A servo rotor needs an end ring on each side of its core: it closes the row of magnets, and it is where the balancing machine removes material. Two per motor, 40,000 a year.

The ring is pressed on the same knurled 26 mm shaft seat as the core and glued to the core's end sheet. The magnets lie round the core and reach a diameter of 45.5; a 0.25 mm glass band covers them. The stator's bore is 47. The ring must not bridge the magnets' field. The turning parts weigh about 1 kg and run up to 6000 rpm, so a few gram-millimetres matter.

Steel would short the magnets' ends, so the ring has to be non-magnetic, and heavy enough for a small drilled spot to count. Brass does both. One spot 4 mm across and 1.5 deep, 19 mm out, removes 0.16 g, or 3 g mm. That moves the centre of a 1 kg rotor by 3 µm. Aluminium would need three times the drilling.

The ring is stamped from 2 mm C260 in a compound die, so that outside and bore are concentric from the start.

The outside is 45.5, level with the magnets' crowns. It covers their full height, and 0.75 mm remains to the stator's bore. The bore is 25.98, a 0.02 press on the knurl, like the core's. There are no holes: the balancing machine decides where they go.

CAD program (FreeCAD, mm):

```python
"""Balance ring. Closes the stack and the magnets at one end, and is spot-drilled when the rotor is balanced."""

import FreeCAD as App
import Part
from FreeCAD import Vector

PRESS = 0.02
BALANCE_D, BALANCE_T = 45.5, 2
CORE_SEAT_D = 26
ROTOR_BORE = CORE_SEAT_D - PRESS


def ring(outer, bore, length, z=0):
    body = Part.makeCylinder(outer / 2, length, Vector(0, 0, z))
    return body.cut(Part.makeCylinder(bore / 2, length, Vector(0, 0, z)))


outer = BALANCE_D
bore = ROTOR_BORE
length = BALANCE_T

result = ring(outer, bore, length)
Part.show(result)
```
